- The link ties the knee of a sewing machine's thread take-up lever to a fixed pivot, and so shapes the lever's path.
- Fixed pivot (datum): a hardened journal of 7.96 mm, between a shoulder and a washer 5.2 mm apart.
- Moving pivot: an unhardened 5 mm steel pin, 34 mm from the datum. It is fixed in the lever, whose rear face lies 5.6 mm in front of the shoulder. The pin's chamfered end stops 0.4 mm short of the shoulder.
- Motion: it rocks to and fro 45 times a second, for whole shifts.
- Load: allow 100 N each way, from the lever's inertia.
- Oil drips from a wick above the fixed pivot. With the needle up, the moving pivot lies to the right and 13° higher.
- 200 pieces a year.

Both pivots rock quickly on steel with only a drip of oil. Phosphor bronze can run directly on hardened steel, so the link needs no bushes. That keeps the eyes small, at 13 and 10 mm. An unhardened pin, of 245 HV at most, would wear at the moving pivot over whole shifts. The lever's designer is therefore asked to fit a hardened dowel pin of the same size, 5 x 10 mm, which has at least 550 HV. The link is drawn to run on that pin.

It is milled from plate, 5 mm thick, which leaves 0.2 mm of side play at the fixed pivot and clears the lever by about half a millimetre. Both eyes are reamed in one set-up, since the distance of 34 mm and the parallel bores set the lever's path. The bores are 8.00 and 5.03 mm, for 0.04 and 0.02 mm of play, since a dowel pin is ground about 0.01 mm over size.

A 2 mm hole leads into each bore from the upper edge, where oil can run in. It passes through the eye's wall at its weakest place. In the small eye about 20 mm² remains, so 100 N gives 5 MPa. About 4.2 mm of the pin's length bears in the link, so the pressure on it is about 5 MPa. The shank is 6 mm wide and runs into the eyes with fillets.

CAD program (build123d, mm):

```python
"""Anchor link, laid on its rear face: the fixed pivot is at the origin, Z points to the machine's front and Y (BACK) to the link's upper edge."""

from build123d import *

RIGHT = (1, 0, 0)
BACK = (0, 1, 0)
UP = (0, 0, 1)
CUT = Mode.SUBTRACT
OIL_HOLE = 2
ANCHOR_LINK = 34
LINK_THICK = 5


def at(point, way=UP, x=None):
    """A place whose z axis points along way."""
    return Plane(origin=point, x_dir=x or (RIGHT if way[0] == 0 else BACK), z_dir=way).location


def facing(way, points):
    return [at(point, way) for point in points]


def bore(d, depth, places):
    with Locations(*places):
        Cylinder(d / 2, depth, align=(Align.CENTER, Align.CENTER, Align.MAX), mode=CUT)


def link(length, first, second, shank):
    """The sketch of a link along X, with an eye at each end."""
    with BuildSketch() as sketch:
        Circle(first / 2)
        with Locations((length, 0)):
            Circle(second / 2)
        Rectangle(length, shank, align=(Align.MIN, Align.CENTER))
        fillet([v for v in sketch.vertices() if abs(abs(v.Y) - shank / 2) < 1e-6 and 0 < v.X < length], 4.5)
    return sketch.sketch


with BuildPart() as part:
    extrude(link(ANCHOR_LINK, 13, 10, 6), LINK_THICK)
    bore(8, LINK_THICK, [Pos(0, 0, LINK_THICK)])
    bore(5.03, LINK_THICK, [Pos(ANCHOR_LINK, 0, LINK_THICK)])  # runs on a hardened dowel pin
    bore(OIL_HOLE, 7, facing(BACK, [(x, 7, LINK_THICK / 2) for x in (0, ANCHOR_LINK)]))

result = part.part
```
